Background: this screw closes the pivot of a pair of stripping pliers from behind and keeps the two blades pressed together.

- Threads into a pin tapped M4 × 0.5, 5.05 mm deep, with its mouth countersunk to 4.4 mm. The pin's end lies 0.3 mm inside the arm's back face.
- Presses a disc spring, 8 mm outside, 4.2 mm bore and 0.2 mm thick, which must work 0.23 mm high against that back face.
- Pull: 41 N all the time, about 320 N when a hard squeeze pries the blades.
- Must be set to a sixteenth of a turn with a no. 2 cross driver, and come out for cleaning.
- Damp air, dust.
- 50,000 wanted each year.

At this number a headed screw wastes almost no steel, so I use cold-heading steel C10C with the recess formed in the head and the thread rolled, then blackened.

The head is 10.3 mm across, so it covers the whole 8 mm disc. It is domed, 2.4 mm high in the middle and 0.7 mm at the rim. The cross recess is 5 mm across and 1.7 mm deep, with a deeper core for the driver's point.

The shank is 4.2 mm long. Its first 0.75 mm is a plain neck of 3.68 mm, the diameter from which the thread is rolled; it passes through the disc and into the countersink. About 3 mm of thread engages, or six turns. The thread's core carries 320 / 9.0 mm² = 36 MPa.

The fine 0.5 mm pitch makes a sixteenth of a turn equal to 0.03 mm, which is fine enough to set the disc. Thread lock holds the setting.

The model, in OpenSCAD:

```openscad
// Pivot screw. The head bears on z = 0; the thread is rolled, and ends at a plain neck. Fitted with thread lock.

$fn = 96;
eps = 0.01;

PIVOT_HEAD_D = 10.3;
PIVOT_M = 4;
PIVOT_PITCH = 0.5;
SCREW_L = 4.2;
SCREW_NECK = 0.75;
SCREW_TIP = 0.4;
SCREW_HEAD_H = 2.4;
SCREW_RIM = 0.7;
// the wings of the recess have straight walls
CROSS_L = 5;
CROSS_W = 1.2;
CROSS_CORE = 2.2;
CROSS_DEPTH = 1.7;
CROSS_POINT = 0.9;

neck = (PIVOT_M - 0.65 * PIVOT_PITCH) / 2;
thread = PIVOT_M / 2;

// A round piece about z from its half section (r, z).
module turned(profile) {
    rotate_extrude() polygon(profile);
}

module domed_head(d, height, rim) {
    rise = height - rim;
    radius = (d * d / 4 + rise * rise) / (2 * rise);
    a = asin(d / 2 / radius);
    steps = 24;
    turned([
        [0, 0],
        [d / 2, 0],
        [d / 2, rim],
        for (i = [steps - 1:-1:0])
            let (t = a * i / steps)
            [radius * sin(t), height - radius * (1 - cos(t))]
    ]);
}

// Outline of the recess.
module cross() {
    square([CROSS_L, CROSS_W], center = true);
    square([CROSS_W, CROSS_L], center = true);
    hull() {
        square([CROSS_CORE, CROSS_W], center = true);
        square([CROSS_W, CROSS_CORE], center = true);
    }
}

// The recess's core, which takes the driver's point.
module cross_point() {
    floor_z = SCREW_HEAD_H - CROSS_DEPTH;
    turned([
        [0, floor_z - CROSS_POINT],
        [CROSS_W / 2, floor_z - CROSS_POINT],
        [CROSS_CORE / 2, floor_z],
        [CROSS_CORE / 2, floor_z + eps],
        [0, floor_z + eps]
    ]);
}

module shank() {
    turned([
        [0, -SCREW_L],
        [thread - SCREW_TIP, -SCREW_L],
        [thread, SCREW_TIP - SCREW_L],
        [thread, -SCREW_NECK],
        [neck, -SCREW_NECK],
        [neck, eps],
        [0, eps]
    ]);
}

module recess() {
    translate([0, 0, SCREW_HEAD_H - CROSS_DEPTH])
        linear_extrude(CROSS_DEPTH + eps) cross();
}

difference() {
    union() {
        domed_head(PIVOT_HEAD_D, SCREW_HEAD_H, SCREW_RIM);
        shank();
    }
    recess();
    cross_point();
}
```
